Design the carriage that joins a robot's telescopic arm to its vertical rail. Sizes are from the centre of the rail block's front face: out, sideways (plus toward the belt), up.

- Rail block: 34 mm wide, M4 threads 26 × 26 mm; its reference side is plus.
- Arm beam: top face 26.5 up, starting 41 out. M4 threads at 46 out, −4, 5 and 14 sideways; 3 mm dowels at −11.5 and 21.5.
- Belt bracket and cable clip: seats 1.5 behind the datum, 17.5 to 25 to each side. M3 screws at 20.3 and 2.9 mm tapping screws at −21.2, 6 up and down.
- A 3 mm cable, plugs fitted, crosses to the arm at −21.5, 30.5 up.
- Room: column mouth 52 wide; gripper passes 30.5 below; bridge 48.5 above.
- Load: 29 N hanging 77 out, and 14 N m along the arm (25 N hand at 410 mm, slides about 4 N m).
- 200 yearly.

Play and tilt here are magnified at the end of the arm, so block seat, neck and beam seat are milled from one piece of 6061, then powder-coated with the seats masked.

The plate is 8 mm thick over the rail block. A 1.5 mm deep recess takes the block, and its reference side bears on one wall, which sets the arm square. The lower edge stays 9 mm above the passing gripper.

The neck is 11 mm high at its root and thins to an 8 mm tongue, which laps 12 mm onto the beam. Three M4 screws clamp it. Two dowels 33 mm apart fix the angle, which screws in clearance holes wouldn't.

The long arm mainly twists the tongue: 14,000 N mm / (0.29 × 40 × 8²) is about 19 MPa, low for this alloy. The inside corners of the side profile have 6.5 mm radii.

The cable lies in a 5 mm groove that is open to the side, so it goes in with its plugs on.

The part in build123d (millimetres):

```python
"""Lift carriage. x points out, y toward the belt and z up; the centre of the rail block's front face is at (-77, 0, 17.5)."""

import math
from build123d import *

PASSAGE = 77
SHEET = 1.5
COLUMN_X = (-156, -PASSAGE - SHEET)
RAIL_15 = dict(w=15, h=15, pitch=60, screw=4, head=7.5, sink=5.3, top=28, gap=4.3, wide=34, long=61.4, holes=(26, 26), deep=5)
RAIL_12 = dict(w=12, h=8, pitch=25, screw=3, head=6, sink=4.5, top=13, gap=3, wide=27, long=45.4, holes=(20, 20), deep=3.5)
RAIL_9H = dict(w=9, h=6.5, pitch=20, screw=3, head=6, sink=3.5, top=10, gap=2, wide=20, long=39.9, holes=(16, 15), deep=3)
CLAMP_Y = (17.5, 35.5)
CLAMP_SCREW_Y = 20.3
CLAMP_SCREWS = 12
BLOCK_Z, CARRIAGE_Z, CARRIAGE_T, CARRIAGE_W, NECK_Z, TONGUE_X, TONGUE_Y = 17.5, (-4, 60), 8, 50, (41, 52), -24, -15
TONGUE_SCREWS, TONGUE_PINS, NECK_WAY, NECK_GROOVE = [(-31, y) for y in (-4, 5, 14)], [(-31, -11.5), (-31, 21.5)], (-21.5, 48), 5
WEB = 6
BLOCK_FACE = WEB / 2 + RAIL_9H["top"]
SHUTTLE_T = 10
SHUTTLE_TOP = BLOCK_FACE + SHUTTLE_T
BEAM_Z = SHUTTLE_TOP + RAIL_12["top"]
BEAM_T = 8
BEAM_X = (-36, 17)
BEAM_TOP = BEAM_Z + BEAM_T
CUT = Mode.SUBTRACT
DOWN = (Align.CENTER, Align.CENTER, Align.MAX)
WAYS = {"+X": (0, 90, 0), "-X": (0, -90, 0), "+Y": (-90, 0, 0), "-Y": (90, 0, 0), "+Z": (0, 0, 0), "-Z": (180, 0, 0)}


def facing(way, level, points):
    """Places on a face that looks that way; points give the other two coordinates."""
    k = "XYZ".index(way[1])
    return [Location((*p[:k], level, *p[k:]), WAYS[way]) for p in points]


def grid(size, at=(0, 0)):
    return [(at[0] + i * size[0] / 2, at[1] + j * size[1] / 2) for i in (-1, 1) for j in (-1, 1)]


def about(middle, size):
    return middle - size / 2, middle + size / 2


def span(xs, ys, r=0, mode=Mode.ADD):
    """A rectangle between limits, in the open sketch."""
    with Locations((sum(xs) / 2, sum(ys) / 2)):
        size = abs(xs[1] - xs[0]), abs(ys[1] - ys[0])
        RectangleRounded(*size, r, mode=mode) if r else Rectangle(*size, mode=mode)


def pad(xs, ys, zs, r=0, mode=Mode.ADD):
    """A rectangular boss or pocket between limits, in the open part."""
    with BuildSketch(Plane.XY.offset(zs[0])) as sketch:
        span(xs, ys, r)
    extrude(sketch.sketch, zs[1] - zs[0], mode=mode)


def holes(places, d, depth, bore=None, sink=0):
    """Holes into the face at places; bore: a counterbore's diameter and depth; sink: a countersink's diameter."""
    with Locations(*places):
        Cylinder(d / 2, depth, align=DOWN, mode=CUT)
        if bore:
            Cylinder(bore[0] / 2, bore[1], align=DOWN, mode=CUT)
        if sink:
            Cone(0, sink / 2, sink / 2, align=DOWN, mode=CUT)


def near(shape, *points):
    return [min(shape.vertices(), key=lambda v: math.dist((v.X, v.Y), p)) for p in points]


CLAMP_HOLES = [(CLAMP_SCREW_Y, z) for z in about(0, CLAMP_SCREWS)]
LIFT_BLOCK_HOLES, LOOP_SCREWS = grid(RAIL_15["holes"], (0, BLOCK_Z)), [(-21.2, BLOCK_Z + z) for _, z in CLAMP_HOLES]
PIN_HOLE = 2.97  # reamed, a press fit for 3 mm dowel pins

back, front = COLUMN_X[1], CARRIAGE_T - PASSAGE
with BuildPart() as carriage:
    with BuildSketch(Plane.XZ) as section:
        Polygon((back, CARRIAGE_Z[0]), (front, CARRIAGE_Z[0]), (front, NECK_Z[0]), (-50, NECK_Z[0]), (-45, BEAM_TOP), (TONGUE_X, BEAM_TOP),
                (TONGUE_X, NECK_Z[1]), (front, NECK_Z[1]), (front, CARRIAGE_Z[1]), (back, CARRIAGE_Z[1]), align=None)
        fillet(near(section, (front, NECK_Z[0]), (-45, BEAM_TOP), (front, NECK_Z[1])), 6.5)
    extrude(amount=CARRIAGE_W / 2, both=True)
    pad((back, -PASSAGE), (-CLAMP_Y[0], RAIL_15["wide"] / 2), CARRIAGE_Z, mode=CUT)  # the block's reference side bears on its +y wall
    pad((BEAM_X[0] - 2, 0), (-CARRIAGE_W, TONGUE_Y), NECK_Z, mode=CUT)  # the cable comes out beside the tongue
    pad((back, 0), (-CARRIAGE_W, NECK_WAY[0] + NECK_GROOVE / 2), about(NECK_WAY[1], NECK_GROOVE), mode=CUT)
    holes(facing("-X", -PASSAGE, LIFT_BLOCK_HOLES), 4.5, CARRIAGE_T)
    holes(facing("+X", front, LOOP_SCREWS + [(y, BLOCK_Z + z) for y, z in CLAMP_HOLES]), 3.4, front - back)
    holes(facing("+Z", NECK_Z[1], TONGUE_SCREWS), 4.5, 10, (7.5, 4.2))
    holes(facing("+Z", NECK_Z[1], TONGUE_PINS), PIN_HOLE, 10)

result = carriage.part
```
